Design the screw that moves a stage's carriage, 400 a year. Distances run from the motor block's front face, plus toward the motor. The nut is 3/8-40 acetal and works from -19 to -197. Two angular contact bearings, 6 bore by 17 by 6, sit from 1.5 to 13.5; their inner rings must be clamped solid, and the only room for that behind them ends at 16.8. There a coupling starts, with a 5 mm bore that grips 6.5 long; the motor's shaft begins at 23.9. The tail runs in a ball bearing of 4.762 bore, from -218.1 to -223.1. The screw goes in tail first through a 10.8 hole and then the nut. It turns at 945 rpm and carries 535 N in a knock; torque is 0.36 N m, or 0.9 if the controller is set wrong.

A long fine thread in soft plastic wants smooth flanks, so I roll it on drawn 23MnB4 and nickel plate it. The ends are then turned and the bearing journals ground.

At the motor end a collar 8 mm across stops the inner rings at 1.5. The journal is 5.994 for a sliding fit. Behind the rings an M6 x 0.75 thread, 3.3 long, takes a thin nut that clamps them. A relief 5 mm across ends the journal; there 0.9 N m gives 16 × 900 / (π × 125) = 37 MPa of shear. The stub is 4.99 across and ends at 23.3, 0.6 short of the motor's shaft.

At the tail the journal is 4.768, a light press in its bearing, with a 6.6 collar. Both tail steps are smaller than the thread, so they pass the nut. Overall length is 23.3 + 223.1 = 246.4 mm.

CAD program (CadQuery, mm):

```python
"""Lead screw."""

import cadquery as cq

LEAD_D = 9.525  # 3/8-40 UNS
LEAD_IN = 0.3  # chamfer on seats, shaft ends and edges
TAIL_BORE, TAIL_WIDTH = 4.762, 4.98  # R3ZZ
THRUST_BORE, THRUST_WIDTH = 6, 6  # 706A, 30 degree contact, a matched pair face to face: 1040 N of thrust either way
BASE_L = 215.9
END_T = 9.5
TAIL_DEEP = 2.3
LIP_T = 1.5
PRELOAD_NUT_T = 3
STACK_END = LIP_T + 2 * THRUST_WIDTH  # the preload is ground into the pair: the nut clamps its inner rings solid
TAIL_COLLAR_D, THRUST_COLLAR_D, COLLAR_L, RELIEF_D, RELIEF_W = 6.6, 8, 1, 5, 1.5
HUB_L = 6.5
STUB_D, SLIP = 5, 0.01  # the stub, and its play in the open clamp
STUB_FROM = STACK_END + PRELOAD_NUT_T + LEAD_IN  # the coupling stops on the stub's shoulder
STUB_END = STUB_FROM + HUB_L
TAIL_JOURNAL_D, THRUST_JOURNAL_D = TAIL_BORE + 0.006, THRUST_BORE - 0.006  # ground to m5 and g5
TAIL_Y = TAIL_DEEP - END_T
SCREW_L = BASE_L + STUB_END - TAIL_Y


def on_screw(y):
    """From the block's front face to the lead screw's own z, which starts at its tail."""
    return BASE_L + y - TAIL_Y


def screw_tail():
    """(radius, z) from the tail end to the thread."""
    r = TAIL_JOURNAL_D / 2
    return [(r - LEAD_IN, 0), (r, LEAD_IN), (r, TAIL_WIDTH), (TAIL_COLLAR_D / 2, TAIL_WIDTH), (TAIL_COLLAR_D / 2, TAIL_WIDTH + COLLAR_L),
            (LEAD_D / 2 - 0.5, TAIL_WIDTH + COLLAR_L), (LEAD_D / 2, TAIL_WIDTH + COLLAR_L + 0.5)]


def screw_head():
    """(radius, z) from the thread to the motor end: collar, journal, relief, nut's thread, stub"""
    r, stub = THRUST_JOURNAL_D / 2, (STUB_D - SLIP) / 2
    steps = [(LEAD_D / 2, LIP_T - COLLAR_L - 0.5), (LEAD_D / 2 - 0.5, LIP_T - COLLAR_L), (THRUST_COLLAR_D / 2, LIP_T - COLLAR_L), (THRUST_COLLAR_D / 2, LIP_T),
             (r, LIP_T), (r, STACK_END - RELIEF_W), (RELIEF_D / 2, STACK_END - RELIEF_W), (RELIEF_D / 2, STACK_END), (r, STACK_END),
             (r, STUB_FROM - LEAD_IN), (r - LEAD_IN, STUB_FROM), (stub, STUB_FROM), (stub, STUB_END - LEAD_IN), (stub - LEAD_IN, STUB_END)]
    return [(radius, on_screw(y)) for radius, y in steps]


screw = (
    cq.Workplane("XZ")
    .polyline([(0, 0), *screw_tail(), *screw_head(), (0, SCREW_L)])
    .close()
    .revolve(360, (0, 0, 0), (0, 1, 0))
)

result = screw
```
